We need the top half of a folding quadcopter's body, 200,000 a year. Ground z 0, nose −y, origin midway between the rotors; mm.

Seam z 16, stepping up to 23.5 between y −16.8 and 21. On the hinge axes, (±21.3, −26.5) and (±19.2, 30.3), the lower half has sleeves bored 3.08 from z 20.8 to 14.8, with 1.4 × 5 screws from z 13.7. Arm eyes are 8.6 across, tops z 20.7; beams 5.5 wide, tops z 20. Behind each eye, in line with the open arm, a sprung leaf of the lower half stands up to z 20.7, 4.4 wide at the seam. Open arms point 35° ahead and 23° behind the cross axis, folding 115° back and 100° forward. This part stops them at both ends.

The canopy's 3.1 bosses end at (0, −25, 26.4) and (0, 3, 29.9). Two 1.1 thick eye lenses lie at the front. Foam 4 thick covers a sensor 0.95 tall at (7.6, −4.4) on a board, top z 20.6.

Load: 10 N up, 21 from a hinge.

Pushing a rotor up levers the arm's eye against this shell, so each hinge gets a cheek 1.4 mm thick over the eye. A 3 mm post runs down from it into the lower sleeve. The screw bites 3.9 mm of the post and ties both cheeks together, and no screw shows from above.

The slot for each beam is cut to its swing, so its two side walls are the stops and no extra piece is needed. End play over the eye is 0.1 mm.

I mould it in ABS with 1 mm walls; posts, forks and cups all draw along z. Cups in the deck receive the canopy's bosses and let its screws enter from inside. The eye rebates are as deep as the lenses, with a ledge behind to support them. A closed cup hangs to z 24.6, which squeezes the 4 mm foam on to the sensor.

The part in build123d (millimetres):

```python
"""Upper shell."""

import functools
from math import cos, hypot, radians, sin, tan
from build123d import *

ROTOR_SPAN = 77  # side of the square of rotor axes
ARM_LENGTH = 21  # hinge to rotor
FRONT_ANGLE, FRONT_SWING = -35, 115  # left arm from +x when open, and its swing to folded
REAR_ANGLE, REAR_SWING = 23, -100
WALL, DRAFT = 1.0, 1.0
PILOT_D, CLEAR_D, BOSS_D = 1.1, 1.6, 3.2
LONG_SCREW = 5
SEAM_Z = 16
FLANK_Z = 23.5
PLAN = [
    (0, -39, 3, 0, -27, 0.38),
    (7, -38.3, 2, 5, -26.8, 0.35),
    (12.3, -35.8, 1.5, 9, -26, 0.3),
    (15.9, -30.6, 1, 11.8, -24, 0.18),
    (17.6, -23.5, 1, 13, -20, 0.06),
    (18.1, -14, 1, 13.4, -12, 0.05),
    (17.9, -2, 1, 13.4, -2, 0.05),
    (17, 10, 1, 13, 8, 0.06),
    (15.1, 21, 1, 12.2, 17, 0.07),
    (11.9, 30.3, 1.5, 9.6, 23, 0.2),
    (7.6, 37.2, 2, 6, 26, 0.4),
    (3.6, 40.6, 2, 2.8, 26.8, 0.5),
    (0, 41.4, 2, 0, 27, 0.5),
]
FLANK_FROM, FLANK_TO, FLANK_RAKE, FLANK_PLAY = -16.8, 21, 0.8, 0.15  # the lower shell rises to the wing cases between these y
TAB_Y, TAB_W, TAB_H = 2.6, 3, 1.8  # a tab of each wing case dips into the flank
BACK = [
    (-23, 26.8, 13.2, 26.5, 17.5, 24.7),
    (-8, 32.2, 11.8, 29.6, 17.8, 24.8),
    (5, 33.3, 9.8, 30.2, 17.2, 24.8),
    (18, 32.8, 7.8, 29.6, 15.4, 24.8),
    (31, 30.4, 4.8, 28.4, 11.4, 24.2),
    (44, 26.6, 1.6, 26.2, 5.4, 23.2),
]
BACK_STEP = 0.7
DOME = [(-43, 20.6, 6.0), (-33, 28.3, 9.4), (-22, 32.5, 10.6), (-9, 34.6, 9.6), (6, 35.2, 9.6), (22, 34.4, 11.0)]
DOME_HALF = 20
CANOPY_T = 1.15
BROW, SHOULDER, WAIST, APEX = (6.4, -38, 24.4), (17.3, -22, 30.4), (12.2, -7.8, 31.1), (0.7, 17.6)  # the canopy's corners
CANOPY_SCREWS = [(-25, 26.4), (3, 29.9)]  # y, and z of the boss's foot
DECK_WINDOW = [(-9, -20), (9, -20), (8.5, -9), (-8.5, -9)]
CHEEKBONE = (12.4, -34.9, 20.2)  # with BROW and SHOULDER it sets the eye's facet
EYE = [(-0.7, -5), (2, 4.6), (7.9, 6.7), (18.6, 2), (21.6, -5)]  # along the canopy's edge, and down from it
LENS_T = 1.1
LEDGE = 1.0
LUG_HALF, LUG_END, LUG_R, LUG_ROOT = 5.5, 5.8, 4.2, 14
LUG_Z1 = 22.2
LUG_BEVEL = 1.0
LUG_BEVEL_H = 1.6
FORK_R = 4.5
FORK_PLAY = 0.15
EYE_R, LEAD_IN = 4.3, 0.3
PIVOT_DRAFT = 0.6
EYE_Z1 = 20.7
END_PLAY = 0.1
POST_D = 3.0
POST_Z = 14.8
HEAD_Z = 13.7
BEAM_W = 5.5
BEAM_Z1 = 20
BOARD_T = 0.8
BOARD_Z = 19.8
BAROMETER_AT = (7.6, -4.4)
FOAM_W = 5
FOAM_T = 4
BOARD_TOP = BOARD_Z + BOARD_T
PIVOT_Z1 = EYE_Z1 + END_PLAY


def polar(radius, angle):
    return radius * cos(radians(angle)), radius * sin(radians(angle))


def hinge_place(end, angle):
    """The left hinge at the front (-1) or rear (1): x runs along the open arm."""
    dx, dy = polar(ARM_LENGTH, angle)
    return Pos(ROTOR_SPAN / 2 - dx, end * ROTOR_SPAN / 2 - dy) * Rot(0, 0, angle)


HINGES = [(hinge_place(-1, FRONT_ANGLE), FRONT_SWING), (hinge_place(1, REAR_ANGLE), REAR_SWING)]


def hand_of(swing):
    """1 if an arm folds anticlockwise, -1 if clockwise."""
    return 1 if swing > 0 else -1


def both_sides(shapes):
    return [*shapes, *(s.mirror(Plane.YZ) for s in shapes)]


def pin(d, z0, z1, at=(0, 0), draft=DRAFT):
    """A round of diameter d at z0 that narrows toward z1 by the draft."""
    plane = Plane((*at, z0), z_dir=(0, 0, 1 if z1 > z0 else -1))
    if not draft:
        return Solid.make_cylinder(d / 2, abs(z1 - z0), plane)
    return Solid.make_cone(d / 2, d / 2 - abs(z1 - z0) * tan(radians(draft)), abs(z1 - z0), plane)


def grown(points, by):
    """A polygon with every side moved outward."""
    sides = list(zip(points, [*points[1:], points[0]]))
    hand = 1 if sum(a[0] * b[1] - a[1] * b[0] for a, b in sides) > 0 else -1
    out = [Vector(b[1] - a[1], a[0] - b[0]).normalized() * hand for a, b in sides]
    return [tuple(Vector(p) + (out[k - 1] + out[k]) * by / (1 + out[k - 1].dot(out[k])))[:2] for k, p in enumerate(points)]


def prism(points, z0, z1, draft=DRAFT, plane=Plane.XY):
    """A polygon at z0 that narrows toward z1 by the draft."""
    far = grown(points, -abs(z1 - z0) * tan(radians(draft)))
    rings = [[plane.from_local_coords((*p, z)) for p in ring] for ring, z in ((points, z0), (far, z1))]
    sides = [[rings[0][k - 1], rings[0][k], rings[1][k], rings[1][k - 1]] for k in range(len(points))]
    return Solid(Shell([Face(Wire.make_polygon(corners)) for corners in (*rings, *sides)])).fix()


def slab(x0, x1, y0, y1, z0, z1, draft=DRAFT):
    return prism([(x0, y0), (x1, y0), (x1, y1), (x0, y1)], z0, z1, draft)


def plan_normals():
    points = [(-PLAN[1][0], PLAN[1][1]), *(row[:2] for row in PLAN), (-PLAN[-2][0], PLAN[-2][1])]
    return [Vector(b[1] - a[1], a[0] - b[0]).normalized() for a, b in zip(points, points[2:])]


def ring(half, z):
    """A closed, symmetric outline through the left side's points."""
    points = [(p.X, p.Y, z) for p in half[::-1]] + [(-p.X, p.Y, z) for p in half[1:-1]]
    steps = [hypot(a[0] - b[0], a[1] - b[1]) for a, b in zip(PLAN, PLAN[1:])]
    steps = steps[::-1] + steps
    return Wire([Edge.make_spline(points, periodic=True, parameters=[sum(steps[:k]) for k in range(len(steps) + 1)])])


def eye_plane(side=1):
    """On the left (1) or right eye's facet: x along the canopy's edge, y down the facet, z into the body."""
    brow, shoulder, cheekbone = (Vector(side * x, y, z) for x, y, z in (BROW, SHOULDER, CHEEKBONE))
    along = (shoulder - brow) * side
    return Plane(brow, x_dir=along, z_dir=along.cross(cheekbone - brow))


def shoulder_plane():
    return Plane(BROW, z_dir=(Vector(SHOULDER) - Vector(BROW)).cross(Vector(WAIST) - Vector(BROW)))


@functools.cache
def hull(inset):
    """The upper shell's side wall, with the two eye facets."""
    rings = [ring([Vector(row[:2]) - n * (inset + (z - SEAM_Z) * tan(radians(row[2]))) for row, n in zip(PLAN, plan_normals())], z) for z in (SEAM_Z - 2, 38)]
    facet = prism([(-14, -16), (36, -16), (36, 14), (-14, 14)], inset, -14, 0, eye_plane())
    return Solid.make_loft(rings, ruled=True).cut(facet).cut(facet.mirror(Plane.YZ))


@functools.cache
def back(inset):
    """All under the ridged back and the two wing cases."""
    sections = []
    for y, spine, edge_x, edge_z, wing_x, wing_z in BACK:
        drop = inset * 1.1
        top, edge = Vector(0, y, spine - drop), Vector(edge_x - 0.7 * inset, y, edge_z - drop - 0.2 * inset)
        root = Vector(edge_x + 0.4 - 0.3 * inset, y, edge_z - BACK_STEP - drop + 0.15 * inset)
        rim = Vector(wing_x - 0.75 * inset, y, wing_z - 0.75 * inset)
        past = rim + Vector(2, 0, -2.6)
        foot = Vector(past.X + 3, y, SEAM_Z - 4)
        left = [Edge.make_line(top, edge), Edge.make_line(edge, root), Edge.make_spline([root, rim, past], parameters=[0, 0.7, 1]), Edge.make_line(past, foot)]
        sections.append(Wire([*left, Edge.make_line(foot, (-foot.X, y, foot.Z)), *(e.mirror(Plane.YZ) for e in left[::-1])]))
    return Solid.make_loft(sections)


@functools.cache
def roof(drop=0):
    """All under the canopy's dome and its two flared shoulders, lowered by drop."""
    if drop:
        return roof().moved(Pos(0, 0, -drop))
    sections = []
    for y, crown, fall in DOME:
        ends = [(s * DOME_HALF, y, crown - fall) for s in (1, -1)]
        feet = [(s * DOME_HALF, y, 8) for s in (1, -1)]
        sections.append(Wire([Edge.make_spline([ends[0], (0, y, crown), ends[1]]), Edge.make_line(ends[1], feet[1]), Edge.make_line(feet[1], feet[0]), Edge.make_line(feet[0], ends[0])]))
    shoulder = slab(5, DOME_HALF + 3, -41, -4, 9, 45, 0).split(shoulder_plane(), Keep.BOTTOM)
    return Solid.make_loft(sections).fuse(*both_sides([shoulder]))


def shield(inset):
    """The canopy's plan behind its shoulders: a V that runs to the apex."""
    left = [(DOME_HALF + 1.5, -42), (DOME_HALF + 1.5, -28), WAIST[:2], APEX]
    plan = left + [(-x, y) for x, y in left[::-1]]
    if inset > 0:
        plan = left[:-1] + [(0, APEX[1] + 1.5)] + plan[5:]
    return prism(grown(plan, 0.35 - inset), SEAM_Z - 5, 40)


@functools.cache
def upper_body(inset):
    head = roof(CANOPY_T * (1 + inset)) & shield(inset)
    return back(inset).fuse(head) & hull(inset)


def flank_band(play=0):
    """Where the lower shell's side walls stand above the seam."""
    tab = [(TAB_Y + TAB_W / 2, FLANK_Z), (TAB_Y + TAB_W / 2 - 0.2, FLANK_Z - TAB_H), (TAB_Y - TAB_W / 2 + 0.2, FLANK_Z - TAB_H), (TAB_Y - TAB_W / 2, FLANK_Z)]
    outline = [(FLANK_FROM, SEAM_Z), (FLANK_TO, SEAM_Z), (FLANK_TO - FLANK_RAKE, FLANK_Z), *tab, (FLANK_FROM + FLANK_RAKE, FLANK_Z)]
    return prism(grown(outline, play), -40, 40, 0, Plane.YZ)


def lug_outline(z, inset):
    with BuildSketch(Plane.XY.offset(z)) as outline:
        with Locations(((LUG_END - LUG_ROOT) / 2, 0)):
            Rectangle(LUG_END + LUG_ROOT - 2 * inset, 2 * (LUG_HALF - inset))
        fillet(outline.vertices().group_by(Axis.X)[-1], LUG_R - inset)
    return outline.sketch.face().outer_wire()


def lug(levels):
    return Solid.make_loft([lug_outline(z, inset) for z, inset in levels], ruled=True)


def fork_gap(swing, eye_z, beam_z):
    """The room of the arm's eye and of its beam's swing, from the seam up or down; its two sides are the arm's stops."""
    hand, half, reach = hand_of(swing), BEAM_W / 2 + 0.03, LUG_END + 1.5
    folded = [tuple(Vector(x, hand * half).rotate(Axis.Z, swing))[:2] for x in (reach, 0)]
    sweep = [(0, -hand * half), (reach, -hand * half), polar(reach + 3, swing / 2), *folded]
    return [pin(2 * FORK_R + 0.04, SEAM_Z, eye_z, draft=0.5), prism(sweep, SEAM_Z, beam_z, 0.5)]


def neck(z):
    """The hollow that leads from a fork into the body."""
    start = 1 - EYE_R if z > SEAM_Z else -1
    return slab(-LUG_ROOT - 1, start, WALL - LUG_HALF + 0.1, LUG_HALF - WALL - 0.1, SEAM_Z, z)


def upper_fork(swing):
    return [*fork_gap(swing, PIVOT_Z1, BEAM_Z1 + FORK_PLAY), neck(LUG_Z1 - 1.2)]


def at_hinges(feature):
    """feature(swing) gives solids about one hinge; this sets them at all four."""
    return both_sides([solid.moved(place) for place, swing in HINGES for solid in feature(swing)])


def eye_notch(inset, depth):
    return both_sides([prism(grown(EYE, -inset), -3, depth, 0, eye_plane())])


def eye_notches():
    """The rebate that each lens lies in, and the opening behind it."""
    opening = [*grown(EYE, -LEDGE)[1:3], (15.5, 2.3), (18.8, -5), (0.4, -5)]
    return eye_notch(0, LENS_T) + both_sides([prism(opening, 0, LENS_T + WALL + 0.3, 0, eye_plane())])


def foam_cup(inset=0):
    """It hangs from the deck, under the canopy, and carries the barometer's foam."""
    return pin(FOAM_W + 0.2 - 2 * inset, BOARD_TOP + FOAM_T + inset, 38, BAROMETER_AT, -DRAFT)


@functools.cache
def make_upper_shell():
    bevel_z, lean = LUG_Z1 - LUG_BEVEL_H, tan(radians(DRAFT))
    with BuildPart() as shell:
        add(upper_body(0))
        # Upper cheeks, bevelled
        add(at_hinges(lambda swing: [lug([(SEAM_Z - 1, -lean), (bevel_z, (bevel_z - SEAM_Z) * lean), (LUG_Z1, LUG_BEVEL)])]))
        add(upper_body(WALL), mode=Mode.SUBTRACT)
        # Ledges behind the eyes
        for ledge in both_sides([prism(grown([(1.2, 0), *EYE[1:3], (17, 2.8), (17, 0)], 0.7), LENS_T / 2, LENS_T + WALL, 0, eye_plane())]):
            add(ledge & upper_body(WALL / 2))
        add(eye_notches(), mode=Mode.SUBTRACT)
        # Cups for the canopy's bosses and for the barometer's foam, and a window in the deck under the canopy
        for y, z in CANOPY_SCREWS:
            add(pin(BOSS_D + 2 * WALL, z - WALL, 38, (0, y), -DRAFT) & upper_body(WALL / 2))
            add([pin(BOSS_D + 0.1, z, 38, (0, y), -DRAFT), pin(CLEAR_D, z - 2, z + 1, (0, y), 0)], mode=Mode.SUBTRACT)
        add(foam_cup() & upper_body(WALL / 2))
        add([foam_cup(WALL), prism(DECK_WINDOW, FLANK_Z + 1, 38, 0)], mode=Mode.SUBTRACT)
        # The seam, which steps up along the flanks
        split(bisect_by=Plane.XY.offset(SEAM_Z), keep=Keep.TOP)
        add(flank_band(FLANK_PLAY), mode=Mode.SUBTRACT)
        # Forks
        add(at_hinges(upper_fork), mode=Mode.SUBTRACT)
        # Posts with their lead-ins and pilot holes
        add(at_hinges(lambda swing: [pin(POST_D, PIVOT_Z1, POST_Z + LEAD_IN, draft=PIVOT_DRAFT), pin(POST_D - 0.12, POST_Z + LEAD_IN, POST_Z, draft=30)]))
        add(at_hinges(lambda swing: [pin(PILOT_D, POST_Z, HEAD_Z + LONG_SCREW + 0.8, draft=0)]), mode=Mode.SUBTRACT)
    return shell.part


result = make_upper_shell()
```
